Please design the left half of the housing round a robot thumb's thick segment. A right half meets it on the centre plane. Datum is the base joint's axis on that plane: up is along the thumb, back is away from the grip.

- The core inside has a flat flank 10.5 mm to the left, with M2 threads 11 mm up and 2 mm forward, and 17 mm up and 1.5 mm back.
- Its joint bosses reach 12 mm out: 7.4 mm in diameter at the datum, 16 mm at the next joint, 51 mm up.
- A 10 mm motor lies 5.4 mm left and 11 mm back, with its tail 57.4 mm up. Under it the core's screw housing reaches 10.5 mm left and 16.1 mm back, from 22.4 mm above the datum to 8.5 mm below, and the screw ends 11.1 mm below.
- The next segment swings 69° forward about the upper joint. The thumb's bracket, 16.8 mm wide, enters from below and needs 48.5° of swing about the datum, from 25° to 73.5° forward of straight down.

A rubber grip pad is bonded to the front, and grips press there with up to about 110 N. We build 500 thumbs a year.

Milled 6061, anodised, suits a curved cover at 500 a year, and a 1.2 mm wall is enough at the back, but not under the grip. The core carries the joint loads, but the front wall, free along the seam, takes the grip. With all 110 N on this half's edge, 13 mm from the side wall and spread over the pad's 26 mm, it bends at 110 x 13 / (26 x 1.2² / 6) = about 230 MPa, just under the 240 MPa that 6061-T6 bears at the least before it yields. A grip shared by both halves gives half of that.

One such grip does no harm, but many can crack the wall: each swings the stress by 115 MPa either side of its mean, and 6061-T6 bears only about 95 MPa for good. The program still draws 1.2 mm. From 7 mm above the datum to the cut-away at the upper end, the front and side walls must grow inward to 2 mm, for which the core leaves room. That gives 110 x 13 / (26 x 2² / 6) = about 83 MPa, or 41 MPa either side.

The body bulges to 14 mm from the centre plane and 18 mm back, so the motor has room for its leads. Around the two M2 threads the wall thickens inward until it sits flat on the core's flank. The countersunk heads end 12.6 mm out, with about 1 mm of metal under their cones.

Three openings follow the moving neighbours. One at the lower front lets the bracket in, with 0.4 mm to spare on its side. A round one of 7.6 mm clears the lower joint boss by 0.1 mm all round. At the upper end the front is cut away on a slant, round the large boss, for the next segment's swing.

The edge stops 0.1 mm short of the centre plane, so that the two halves never fight for contact before their screws are tight.

CAD program (FreeCAD, mm):

```python
"""Thumb inner shell."""

import math
import FreeCAD as App
import Part
from FreeCAD import Vector

SEAM = 0.2
CORE_FORK = 8.5
CORE_HALF = 10.5
THUMB_FIRST = 51
THUMB_SHELL_SCREWS = [(-2, 11), (1.5, 17)]
THUMB_ROWS = [(z, -half, half, front, back, (front + back) / 2, 3, 4.2) for z, half, front, back in
              [(-14, 7, 4.5, 13), (-13, 10.3, 1.5, 15.8), (-10.5, 12.3, -2.5, 17.5), (-5, 12.9, -7.5, 17.8), (2, 13.4, -10, 17.9), (15, 14, -11.5, 18),
               (32, 14, -11, 18), (45, 13.6, -9.5, 17.9), (57, 13, -6, 17.8), (61.5, 12.5, -4, 17.6), (64, 10.5, -2, 15.9), (65, 7, 1, 13)]]
THUMB_WALL = 1.2


def belt(*wheels):
    """A face inside a belt that runs anticlockwise round circles (y, z, radius)."""
    flat, spans, edges = lambda p: Vector(0, p.real, p.imag), [], []
    for (u0, v0, r0), (u1, v1, r1) in zip(wheels, wheels[1:] + wheels[:1]):
        a, b = complex(u0, v0), complex(u1, v1)
        lean = math.asin((r0 - r1) / abs(b - a))
        way = (b - a) / abs(b - a) * complex(math.cos(lean), math.sin(lean))
        spans.append((a - 1j * way * r0, b - 1j * way * r1, way))
    for k, (start, end, way) in enumerate(spans):
        before, way_before = spans[k - 1][1:]
        if abs(start - before) > 1e-6:
            u, v, radius = wheels[k]
            crown = complex(u, v) + radius * (way_before - way) / abs(way_before - way)
            edges.append(Part.Arc(flat(before), flat(crown), flat(start)).toShape())
        edges.append(Part.LineSegment(flat(start), flat(end)).toShape())
    return Part.Face(Part.Wire(edges))


def along_x(face, x0, x1):
    """Extrudes a face drawn in y and z."""
    return face.translated(Vector(x0, 0, 0)).extrude(Vector(x1 - x0, 0, 0))


def countersunk(at, out, d, depth, above=2):
    """The seat of an ISO 10642 screw whose head ends at a point."""
    head, cutter, clear = 1.12 * d, 1.25 * d, d / 2 + 0.1
    corners = [(0, above), (cutter, above), (cutter, cutter - head), (clear, clear - head), (clear, -depth), (0, -depth), (0, above)]
    face = Part.Face(Part.makePolygon([Vector(r, 0, z) for r, z in corners]))
    seat = face.revolve(Vector(0, 0, 0), Vector(0, 0, 1), 360)
    place = App.Placement(at, App.Rotation(Vector(0, 0, 1), out))
    return seat.transformed(place.toMatrix())


def running(lengths):
    """The running total of lengths, from 0."""
    run = [0]
    for length in lengths:
        run.append(run[-1] + length)
    return run


def even(rows, count):
    """Rows at even steps, on curves that pass through the given ones and never overshoot them."""
    steps = [math.hypot(b[0] - a[0], max(abs(v - u) for u, v in zip(a[1:5], b[1:5]))) for a, b in zip(rows, rows[1:])]
    rates = [[(v - u) / h for u, v in zip(a, b)] for a, b, h in zip(rows, rows[1:], steps)]
    slopes = [rates[0], *([2 * p * q / (p + q) if p * q > 0 else 0 for p, q in zip(a, b)] for a, b in zip(rates, rates[1:])), rates[-1]]
    run, out = running(steps), []
    for i in range(count):
        s = i * run[-1] / (count - 1)
        k = min(sum(r <= s for r in run), len(steps)) - 1
        t, h = (s - run[k]) / steps[k], steps[k]
        out.append([(1 + 2 * t) * (1 - t) ** 2 * a + t * (1 - t) ** 2 * h * p + t * t * (3 - 2 * t) * b + t * t * (t - 1) * h * q
                    for a, b, p, q in zip(rows[k], rows[k + 1], slopes[k], slopes[k + 1])])
    return out


def quarter(a, b, fullness, count):
    """Points on a quarter of a full ellipse from (a, 0) to (0, b), closer together where it bends."""
    fine = []
    for k in range(201):
        t = math.pi / 4 * (1 - math.cos(k * math.pi / 200))
        fine.append(complex(a * abs(math.cos(t)) ** (2 / fullness), b * abs(math.sin(t)) ** (2 / fullness)))
    chords = [q - p for p, q in zip(fine, fine[1:])]
    bends = [c / before for before, c in zip([1j] + chords, chords)]
    run = running(abs(c) + a / 12 * abs(math.atan2(bend.imag, bend.real)) for c, bend in zip(chords, bends))
    points = []
    for k in range(count):
        s = run[-1] * k / count
        i = sum(r <= s for r in run) - 1
        points.append(fine[i] + chords[i] * (s - run[i]) / (run[i + 1] - run[i]))
    return points + fine[-1:]


def skin(rows, grown=0.0, rings=16, points=6):
    """A smooth solid along z through rows (z, left, right, front, back, widest y, fullness of front and back), grown along its normals."""
    grid = []
    for z, left, right, front, back, widest, full_front, full_back in even(rows, rings):
        half, centre = (right - left) / 2, complex((right + left) / 2, widest)
        side = [p.conjugate() for p in quarter(half, widest - front, full_front, points)][:0:-1] + quarter(half, back - widest, full_back, points)
        ring = [centre + p for p in side + [-p.conjugate() for p in side[-2:0:-1]]]
        grid.append([Vector(p.real, p.imag, z) for p in ring[2 * points:] + ring[:2 * points]])
    wires = []
    for i, ring in enumerate(grid):
        rises = [b - a for a, b in zip(grid[max(i - 1, 0)], grid[min(i + 1, rings - 1)])]
        moved = [p + (ring[(k + 1) % len(ring)] - ring[k - 1]).cross(rises[k]).normalize() * grown for k, p in enumerate(ring)]
        if i in (0, rings - 1):
            moved = [Vector(p.x, p.y, moved[0].z) for p in moved]
        curve = Part.BSplineCurve()
        curve.interpolate(Points=moved, PeriodicFlag=True, Parameters=[float(k) for k in range(len(moved) + 1)])
        wires.append(Part.Wire([curve.toShape()]))
    return Part.makeLoft(wires, True, False, False, 8)


def thumb_skin(grown=0.0):
    return skin(THUMB_ROWS, grown, 36, 6)


# Room inside the shell, with a thick wall left for the screws
pad = Part.makeBox(20 - CORE_HALF, 20.5, 12, Vector(-20, -16, 8))
pad = pad.makeFillet(3, [e for e in pad.Edges if e.BoundBox.XLength > 1])
room = thumb_skin(-THUMB_WALL).cut(pad)

# Clearance for the fork
fork = Part.Face(Part.makePolygon([Vector(0, y, z) for y, z in
                                   [(-15, -20), (5.5, -20), (5.5, 0), (-4, 7), (-15, 7), (-15, -20)]]))
fork = along_x(fork, -CORE_FORK - 0.3, CORE_FORK + 0.3)
fork = fork.makeFillet(2.1, [e for e in fork.Edges if (e.CenterOfMass - Vector(0, -4, 7)).Length < 0.01])

shell = thumb_skin().cut(room)
shell = shell.cut(along_x(belt((0, 0, 5.2), (0, THUMB_FIRST, 5.2)), -CORE_HALF, CORE_HALF))
shell = shell.cut(along_x(belt((-15, 38.5, 0), (0, THUMB_FIRST, 8.3), (6.2, 70, 0), (-15, 70, 0)), -20, 20))
shell = shell.cut(fork)
shell = shell.cut(Part.makeCylinder(7.6 / 2, 40, Vector(-20, 0, 0), Vector(1, 0, 0)))
for y, z in THUMB_SHELL_SCREWS:
    shell = shell.cut(countersunk(Vector(-12.6, y, z), Vector(-1, 0, 0), 2, 3))

# The inner shell ends half a seam short of the middle
shell = shell.common(Part.makeBox(20 - SEAM / 2, 60, 100, Vector(-20, -30, -25)))

result = shell.removeSplitter()
Part.show(result)
```
